We need the lower cover of a benchtop lab instrument, 200 a year, wiped down daily and seen from the front and sides. Heights are from the bench, x from the midline, y toward the rear. Its floor lies under a base plate (288 mm wide, y −255 to 268, underside at 17), held by M4 screws at (±137, −75/150) and by M6 screws through four feet, 13.5 high, at (±124, −230/240), each carrying about 100 N; screw heads and air intakes under the plate need open floor. Separate trim is bonded to its upper edge, which rises from 66 at the front (y −313) to 247 at the rear (y 345), up to 198 from the midline. USB sockets have their mouths at (±128, −289, 48) and take plugs with 18 x 9 bodies; their boards' M3 screws are at x ±116/±140, y −262.5, height 42.4. A 282 mm rear panel covers the leaning back, with M4 screws at x ±133, 35, 115 and 195 up the slope.

The shape is a large curved tub with sockets, bosses and a painted face, so it is moulded in flame-retardant PC-ABS with a 3.5 mm wall. The walls flare from the floor to the upper edge, so the mould opens straight up and down. Only two slides are needed: one for the USB recesses, one for the rear window and panel holes.

The floor is cut away under the intakes and screw heads, but keeps a rim under the plate's edges for the M4 screws and feet. Each USB recess has a floor that leans with the wall and runs out toward the corner; inside, the wall is thickened behind it so that the recess doesn't break through. Two drafted bosses carry each board on M3 inserts.

Twelve drafted lugs inside the upper edge reach past it. They locate the bonded trim and give the glue more area. The rear window is 246 mm wide, which leaves about 6.5 mm between it and the panel's screw holes.

CAD program (CadQuery, mm):

```python
"""Lower shell."""

import math
import cadquery as cq

WALL = 3.5
FOOT_H = 13.5
LAND = 1.5  # width of the trim's upper edge
LAP = 4  # the cover above the trim reaches down so far behind that edge
LUG, LUG_GAP = (5, 1.5), 0.2  # height and tip of the lugs that locate the trim, and the glue between the two
LUGS = ((0, 0.7), (2, 0.5), (4, 0.06), (4, 0.25), (4, 0.44), (4, 0.63))  # edge of the crease and share of its length
# A girdle is a line round the housing: the points of its right half, from the middle of the front to the middle of the back, then the blends at its three corners.
# These are the floor's outline, the shell's upper edge and the trim's upper edge
BASE_LINE = (((0, -286, FOOT_H), (100, -279, FOOT_H), (175, -265, FOOT_H), (177, -205, FOOT_H), (177, -140, FOOT_H), (175, -60, FOOT_H),
              (172, 20, FOOT_H), (168, 100, FOOT_H), (163, 190, FOOT_H), (157, 282, FOOT_H), (0, 282, FOOT_H)), (20, 16, 16))
LOW_CREASE = (((0, -313, 66), (113, -307, 66), (193, -298, 102), (197, -224, 105), (198, -146, 115), (196, -61, 139),
               (193, 20, 164), (190, 110, 196), (186, 200, 224), (181, 345, 247), (0, 345, 247)), (12, 11, 14))
BAND_FOOT = (((0, -306, 80), (99, -301, 80), (182, -286, 127), (186, -225, 131), (188, -150, 143), (188, -60, 167),
              (186, 25, 191), (184, 115, 218), (181, 205, 237), (176, 334, 253), (0, 340, 253)), (5, 7, 14))
SKIRT_R = 4
BACK_TILT = math.degrees(math.atan2(LOW_CREASE[0][-1][1] - BASE_LINE[0][-1][1], LOW_CREASE[0][-1][2] - FOOT_H))
BACK = cq.Plane(BASE_LINE[0][-1], (-1, 0, 0), (0, math.cos(math.radians(BACK_TILT)), -math.sin(math.radians(BACK_TILT))))  # the lower shell's rear face
BASE_Z = FOOT_H + WALL  # underside of the base plate
FEET = [(x, y) for x in (-124, 124) for y in (-230, 240)]
SHELL_SCREWS = [(x, y) for x in (-137, 137) for y in (-75, 150)]
FLOOR_OPENINGS = ((180, 64, -214), (260, 256, -84), (256, 120, 144))  # width, length and middle
BACK_WINDOW = (246, 26, 236)  # width, and heights of its lower and upper edge
PANEL_SCREWS = [(x, v) for x in (-133, 133) for v in (35, 115, 195)]  # on the rear face
RIB_T = 1.8
USB_X = 128
USB_Z = 48
USB_FLOOR_Y = -288.5  # the recess's floor, on the socket's axis
USB_HOLE, USB_LEAN, USB_YAW = (16, 8), 24, 11  # the recess's floor leans like the wall, and runs out toward the corner
USB_RECESS = ((112, 113, 172, 14), (90, 103, 172, 18))  # floor and mouth: inner end at the top and at the bottom, outer end, height
USB_BOARD_Y = -269
USB_BOARD_Z = 42.4
USB_SCREW = (12, 6.5)
DRAFT = 1


def blend(before, corner, after, size):
    """The arc that rounds a corner, from size before it to size after it."""
    a, b = (before - corner).normalized(), (after - corner).normalized()
    return cq.Edge.makeTangentArc(corner + a * size, a * -1, corner + b * size)


def places(line, inset=0.0, rise=0.0):
    """The places of a girdle, moved inward and up."""
    points = [cq.Vector(p) for p in line[0]]
    out = []
    for k, p in enumerate(points):
        if k in (0, len(points) - 1):
            step = cq.Vector(0, 1 if k == 0 else -1, 0)
        else:
            m, n = (cq.Vector(a.y - b.y, b.x - a.x, 0).normalized() for a, b in ((points[k - 1], p), (p, points[k + 1])))
            step = (m + n) * (1 / (1 + m.dot(n)))
        out.append(p + step * inset + cq.Vector(0, 0, rise))
    return out


def across(end, middle):
    """The curve from the left end through the middle to the right end."""
    return cq.Edge.makeBezier([cq.Vector(-end.x, end.y, end.z), middle * 2 - cq.Vector(0, end.y, end.z), end])


def girdle(line, inset=0.0, rise=0.0, level=None):
    """The edges of a girdle, in a closed loop; level lays it flat at that height."""
    p = [q if level is None else cq.Vector(q.x, q.y, level) for q in places(line, inset, rise)]
    door, front, rear = (blend(p[k - 1], p[k], p[k + 1], max(size - inset * shrink, 1.5)) for k, size, shrink in zip((1, 2, -2), line[1], (0, 0.8, 0.8)))
    side = cq.Edge.makeSpline([front.endPoint(), *p[3:-2], rear.startPoint()], tangents=[front.tangentAt(1), rear.tangentAt(0)])
    half = [door, cq.Edge.makeLine(door.endPoint(), front.startPoint()), front, side, rear]
    return [across(door.startPoint(), p[0]), *half, across(rear.endPoint(), p[-1]), *(e.mirror("YZ") for e in half)]


def lofted(girdles):
    """The solid ruled from girdle to girdle, with a flat first and last one."""
    faces = [cq.Face.makeRuledSurface(a, b) for low, high in zip(girdles, girdles[1:]) for a, b in zip(low, high)]
    ends = [cq.Face.makeFromWires(cq.Wire.assembleEdges(g)) for g in (girdles[0], girdles[-1])]
    return cq.Solid.makeSolid(cq.Shell.makeShell(faces + ends))


def tub_body():
    """The lower shell before it gets its openings."""
    solid = lofted([girdle(BASE_LINE), girdle(LOW_CREASE), girdle(LOW_CREASE, WALL), girdle(BASE_LINE, WALL - WALL * math.tan(math.radians(BACK_TILT)), WALL)])
    return cq.Workplane(obj=solid).faces("<Z").edges().fillet(SKIRT_R).val()


def tub_core():
    """All that lies inside the middle of the lower shell's wall."""
    return lofted([girdle(BASE_LINE, WALL / 2, WALL / 2), girdle(LOW_CREASE, WALL / 2, -0.3), girdle(LOW_CREASE, WALL, level=290)])


def boss(end, way, d, length):
    """A drafted boss whose free end is at end, and whose root lies along way."""
    return cq.Solid.makeCone(d / 2, d / 2 + length * math.tan(math.radians(DRAFT)), length, cq.Vector(end), cq.Vector(way))


def insert_hole(end, way, thread, depth):
    """The drafted hole in a boss; a heat-set insert is melted into its mouth."""
    return cq.Solid.makeCone((thread + 1) / 2, (thread + 1) / 2 - depth * math.tan(math.radians(0.6)), depth, cq.Vector(end), cq.Vector(way))


def largest(shape):
    return max(shape.Solids(), key=lambda s: s.Volume())


def both_sides(solid):
    return [solid, solid.mirror("YZ")]


def crease_lugs(within):
    """Drafted ribs on the shell's inside that reach past its upper edge: the trim is located on them, and bonded to them too."""
    joint, lip, lugs = girdle(LOW_CREASE, WALL), girdle(BAND_FOOT, LAND - 0.2, -(LAP + 0.3)), []
    for k, t in LUGS:
        at, along = joint[k].positionAt(t), joint[k].tangentAt(t)
        inward, normal = cq.Vector(-along.y, along.x, 0).normalized(), along.cross(lip[k].positionAt(t) - at)
        tip = LUG_GAP - LUG[0] * normal.z / normal.dot(inward)
        outline = ((LUG_GAP, 0), (tip, LUG[0]), (tip + LUG[1], LUG[0]), (tip + LUG[1] + 1, -50), (-WALL, -50), (-WALL, -1), (LUG_GAP, -1))
        across_rib = along * (1 / math.hypot(along.x, along.y))
        sides = [
            cq.Wire.makePolygon(
                [at + inward * u + cq.Vector(0, 0, v) + across_rib * (s * (RIB_T / 2 - v * math.tan(math.radians(DRAFT / 2)))) for u, v in outline],
                close=True,
            )
            for s in (-1, 1)
        ]
        lugs += both_sides(largest(cq.Solid.makeLoft(sides, True).intersect(within)))
    return lugs


def usb_floor(x, z, behind=0.0):
    """The point of the right USB recess's floor at x and z."""
    return cq.Vector(x, USB_FLOOR_Y + behind + (x - USB_X) * math.tan(math.radians(USB_YAW)) - (z - USB_Z) * math.tan(math.radians(USB_LEAN)), z)


def shell_front_openings(reach):
    """The right USB recess with the socket's hole, drawn along y out to reach."""
    def outline(row, behind):
        top, bottom, out, high = row
        return cq.Wire.makePolygon([usb_floor(x, USB_Z + s * high / 2, behind) for x, s in ((top, 1), (bottom, -1), (out, -1), (out, 1))], close=True)

    recess = cq.Solid.makeLoft([outline(USB_RECESS[0], 0), outline(USB_RECESS[1], -8), outline(USB_RECESS[1], -reach)], True)
    hole = (
        cq.Workplane(cq.Plane((USB_X, USB_FLOOR_Y - 4.5, USB_Z), (1, 0, 0), (0, 1, 0)))
        .placeSketch(cq.Sketch().rect(*USB_HOLE).vertices().fillet(1))
        .extrude(14, taper=DRAFT)
    )
    return recess.fuse(hole.val())


def shell_back_openings(reach):
    """The rear window and the panel's screw holes, drawn along y out to reach."""
    width, low, high = BACK_WINDOW
    lean = math.tan(math.radians(BACK_TILT))

    def outline(out, grow):
        corners = ((-1, low - grow), (1, low - grow), (1, high + grow), (-1, high + grow))
        wire = cq.Wire.makePolygon([cq.Vector(x * (width / 2 + grow), BACK.origin.y + (z - FOOT_H) * lean + out, z) for x, z in corners], close=True)
        return wire.fillet2D(8 + grow, wire.Vertices())

    window = cq.Solid.makeLoft([outline(-WALL - 1, 0), outline(1, 0.2), outline(reach, 0.2)], True)
    return [window, *(cq.Solid.makeCylinder(3.25, reach + WALL + 2, BACK.toWorldCoords(p) - cq.Vector(0, WALL + 2, 0), cq.Vector(0, 1, 0)) for p in PANEL_SCREWS)]


def shell_blank():
    """The lower shell with its floor openings, holes, pads and bosses."""
    def level(z, behind, x0, x1):
        return cq.Wire.makePolygon([usb_floor(x0, z, -8), usb_floor(x1, z, -8), usb_floor(x1, z, behind), usb_floor(x0, z, behind)], close=True)

    core = tub_core()
    pad = cq.Solid.makeLoft([level(27, -2.9, 104, 168), level(USB_Z - 7, 2.5, 105, 167), level(USB_Z + 9.5, 2.5, 106, 166)], True).intersect(core)
    posts = [(s * USB_X + x, USB_BOARD_Y + USB_SCREW[1], USB_BOARD_Z) for s in (-1, 1) for x in (-USB_SCREW[0], USB_SCREW[0])]
    body = tub_body().fuse(*both_sides(largest(pad))).clean()
    body = body.fuse(*crease_lugs(core)).clean()
    body = body.fuse(*[boss(end, (0, 0, -1), 7, USB_BOARD_Z - BASE_Z + 1) for end in posts]).clean()
    body = body.cut(*[insert_hole(end, (0, 0, -1), 3, USB_BOARD_Z - BASE_Z + 0.5) for end in posts])

    shell = cq.Workplane(obj=body)
    for width, length, y in FLOOR_OPENINGS:
        shell = shell.cut(
            cq.Workplane("XY", origin=(0, y, FOOT_H - 1))
            .placeSketch(cq.Sketch().rect(width, length).vertices().fillet(12))
            .extrude(WALL + 2, taper=-2 * DRAFT)
        )
    for holes, d in ((FEET, 7), (SHELL_SCREWS, 5)):
        shell = shell.cut(cq.Workplane("XY", origin=(0, 0, FOOT_H)).pushPoints(holes).circle(d / 2).extrude(WALL))
    return shell


shell = shell_blank()
for opening in both_sides(shell_front_openings(12)) + shell_back_openings(3):
    shell = shell.cut(cq.Workplane(obj=opening))

result = shell
```
